Two identical electrical boxes hang side by side, 152 mm apart, on the rear wall of a robot's base. One holds the motor cable junction, the other a circuit board.

Origin: centre of the mounting face; x across, y up.

- Wall: flat iron, M6 threads at (±42, 50) and (±42, −92), a 70 mm cable hole at (0, −52).
- Cable grommet: snaps into a 60 mm hole in an 8 mm floor, same centre.
- Board: 104 × 96 mm, M4 screws at (±45, 9) and (±45, 91). The other box carries an earth bar on the upper two.
- Earth screw: M8 at (−46, −14).
- Lid: flat, M5 screws at (±62, ±109).

Cable loops need 90 mm of depth inside. Both joints get 3 mm foam gaskets, to be squeezed by a third. It must stay dry when hosed. We need 2,000 a year.

Hosing rules out open seams, and the box needs threaded seats at two heights. A casting gives both in one piece. I choose A356, sand cast rim down and milled from both sides.

The box is 146 × 240 × 110 mm, so 6 mm stays free between neighbours. Walls are 6 mm and the floor is 8 mm for the grommet, leaving 102 mm of depth.

The corners thicken into posts for the lid's M5 threads, outside the seal. A step 4 mm wide and 2 mm deep runs round the mouth. The lid rests on metal while the 3 mm foam is pressed to 2 mm, so overtightening can't crush it. A groove of the same depth under the floor encloses the cable hole and all four wall screws.

Board and earth seats stand 12 mm above the floor and are milled to one height.

The model, in build123d:

```python
"""Box."""

import math
from build123d import *

DRAFT = 2
LEAN = math.tan(math.radians(DRAFT))
PITCH = {3: 0.5, 4: 0.7, 5: 0.8, 6: 1, 8: 1.25, 10: 1.5, 12: 1.75, 16: 2, 24: 3}
TAP_DRILL = {3: 2.5, 4: 3.3, 5: 4.2, 6: 5, 8: 6.8, 10: 8.5, 12: 10.2, 16: 14, 24: 21}
CLEARANCE = {3: 3.4, 4: 4.5, 5: 5.5, 6: 6.6, 8: 9, 10: 11, 12: 13.5, 16: 17.5, 24: 26}
DRILL_POINT = 140
STUD_DEPTH = 12
BOX, BOX_RADIUS, BOX_WALL, BOX_FLOOR = (146, 240, 110), 14, 6, 8
BOX_HOLE = (0, -52)
GROMMET_SEAT = 60
BOX_SCREWS = [(x, y) for x in (-42, 42) for y in (-92, 50)]
LID_SCREWS, LID_BOSS = [(x, y) for x in (-62, 62) for y in (-109, 109)], 16
REBATE = (4, 2)
FLOOR_GROOVE = (-56, 56, -106, 64, 12)
FLOOR_GROOVE_WIDTH = 10
BOX_EARTH, EARTH_BOSS = (-46, -14), 22
BOARD_AT = (0, 50)
BOARD_SEAT = 20
BOARD_SCREWS = [(x, y) for x in (-45, 45) for y in (-41, 41)]
CENTRE = [(0, 0)]
CUT = Mode.SUBTRACT


def mirrored(quarter):
    half = quarter + [(-x, y, r) for x, y, r in reversed(quarter)]
    return half + [(-x, -y, r) for x, y, r in half]


def oblong(x0, x1, y0, y1, radius=0):
    return [(x0, y0, radius), (x1, y0, radius), (x1, y1, radius), (x0, y1, radius)]


def rounded(corners):
    """For each corner (x, y, radius) of a closed outline: where its arc starts, its middle, its end and its centre."""
    arcs = []
    for before, corner, after in zip([corners[-1], *corners], corners, [*corners[1:], corners[0]]):
        at, radius = Vector(*corner[:2]), sum(corner[2:])
        back, on = (Vector(*before[:2]) - at).normalized(), (Vector(*after[:2]) - at).normalized()
        if not radius:
            arcs.append((at, None, at, None))
            continue
        half, inward = math.acos(back.dot(on)) / 2, (back + on).normalized()
        centre = at + inward * (radius / math.sin(half))
        arcs.append((at + back * (radius / math.tan(half)), centre - inward * radius, at + on * (radius / math.tan(half)), centre))
    return arcs


def outline(corners):
    """A face of straight sides and rounded corners, looking up."""
    if sum(a[0] * b[1] - a[1] * b[0] for a, b in zip(corners, [*corners[1:], corners[0]])) < 0:
        corners = corners[::-1]
    arcs, sides = rounded(corners), []
    for (start, middle, end, _), following in zip(arcs, [*arcs[1:], arcs[0]]):
        if middle is not None:
            sides.append(Edge.make_three_point_arc(start, middle, end))
        if (following[0] - end).length > 1e-6:
            sides.append(Edge.make_line(end, following[0]))
    return Face(Wire(sides))


def prism(corners, z0, z1, on=Plane.XY, mode=Mode.ADD):
    extrude(on.offset(z0) * outline(corners), abs(z1 - z0), dir=on.z_dir * math.copysign(1, z1 - z0), mode=mode)


def inset(corners, by):
    """The outline moved inward."""
    turn = math.copysign(1, sum(a[0] * b[1] - a[1] * b[0] for a, b in zip(corners, [*corners[1:], corners[0]])))
    moved = []
    for before, corner, after in zip([corners[-1], *corners], corners, [*corners[1:], corners[0]]):
        at, radius = Vector(*corner[:2]), sum(corner[2:])
        a, b = (at - Vector(*before[:2])).normalized(), (Vector(*after[:2]) - at).normalized()
        at += Vector(-a.Y - b.Y, a.X + b.X) * (turn * by / (1 + a.dot(b)))
        moved.append((at.X, at.Y, radius and max(radius - by * turn * math.copysign(1, a.cross(b).Z), 1)))
    return moved


def frustum(low, z0, high, z1, on=Plane.XY, mode=Mode.ADD):
    loft([on.offset(z0) * outline(low), on.offset(z1) * outline(high)], ruled=True, mode=mode)


def pad(corners, z0, z1, on=Plane.XY, mode=Mode.ADD):
    """A cast pad or pocket that narrows by the draft from z0 to z1."""
    frustum(corners, z0, inset(corners, abs(z1 - z0) * LEAN), z1, on, mode)


def turned(profile, at=CENTRE, on=Plane.XY, mode=Mode.ADD):
    """Revolves the outline (radius, z, corner radius) about each place."""
    solid = Solid.revolve(Plane.XZ * outline(profile), 360, Axis.Z)
    add([on * Pos(*place) * solid for place in at], mode=mode)


def disc(d, z0, z1, at=CENTRE, on=Plane.XY, mode=Mode.ADD):
    turned(oblong(0, d / 2, z0, z1), at, on, mode)


def boss(d, z0, z1, at=CENTRE, on=Plane.XY, mode=Mode.ADD, edge=0):
    """A round cast boss or pocket that narrows by the draft from z0 to z1."""
    turned([(0, z0), (d / 2, z0), (d / 2 - abs(z1 - z0) * LEAN, z1, edge), (0, z1)], at, on, mode)


def bore(d, z0, z1, at=CENTRE, on=Plane.XY):
    disc(d, z0, z1, at, on, CUT)


def point_of(d):
    return d / 2 / math.tan(math.radians(DRILL_POINT / 2))


def tap_drill(thread, pitch=None):
    return round(thread - pitch, 1) if pitch else TAP_DRILL[thread]


def run_out(thread, pitch=None):
    return 2 * (pitch or PITCH[thread])


def tapped(thread, mouth, depth, at=CENTRE, on=Plane.XY, pitch=None):
    """A blind thread of that signed depth, with the tap drill's hole beyond it."""
    way, core = math.copysign(1, depth), tap_drill(thread, pitch)
    end = mouth + depth + way * run_out(thread, pitch)
    turned([(0, mouth), (thread / 2, mouth), (thread / 2, mouth + depth), (core / 2, mouth + depth), (core / 2, end), (0, end + way * point_of(core))], at, on, CUT)


BOX_OUTLINE = oblong(-BOX[0] / 2, BOX[0] / 2, -BOX[1] / 2, BOX[1] / 2, BOX_RADIUS)
BOX_MOUTH = mirrored([(BOX[0] / 2 - BOX_WALL, LID_SCREWS[-1][1] - LID_BOSS / 2, 5), (LID_SCREWS[-1][0] - LID_BOSS / 2, LID_SCREWS[-1][1] - LID_BOSS / 2, 7),
                      (LID_SCREWS[-1][0] - LID_BOSS / 2, BOX[1] / 2 - BOX_WALL, 5)])
BOX_REBATE = inset(BOX_MOUTH, -REBATE[0])
BOARD_HOLES = [(BOARD_AT[0] + x, BOARD_AT[1] + y) for x, y in BOARD_SCREWS]


def box_skin(stock=0):
    with BuildPart() as skin:
        pad(inset(BOX_OUTLINE, -stock * LEAN), BOX[2] + stock, -stock)
        pad(inset(BOX_MOUTH, -stock * LEAN), BOX[2] + stock, BOX_FLOOR, mode=CUT)
        boss(10, BOX_FLOOR, BOARD_SEAT + stock, BOARD_HOLES)
        boss(EARTH_BOSS, BOX_FLOOR, BOARD_SEAT + stock, [BOX_EARTH])
    return skin.part


def floor_band(width):
    """Outer and inner edge of a band along the floor's groove."""
    return [inset(oblong(*FLOOR_GROOVE), side * width / 2) for side in (-1, 1)]


def floor_frame(width, thick):
    outer, inner = floor_band(width)
    with BuildPart() as frame:
        prism(outer, 0, thick)
        prism(inner, 0, thick, mode=CUT)
    return frame.part


with BuildPart() as box:
    add(box_skin())
    prism(BOX_REBATE, BOX[2], BOX[2] - REBATE[1], mode=CUT)
    bore(GROMMET_SEAT, 0, BOX_FLOOR, [BOX_HOLE])
    bore(CLEARANCE[6], 0, BOX_FLOOR, BOX_SCREWS)
    tapped(5, BOX[2], -12, LID_SCREWS)
    tapped(4, BOARD_SEAT, -10, BOARD_HOLES)
    tapped(8, BOARD_SEAT, -STUD_DEPTH, [BOX_EARTH])
    add(floor_frame(FLOOR_GROOVE_WIDTH, REBATE[1]), mode=CUT)

result = box.part
```
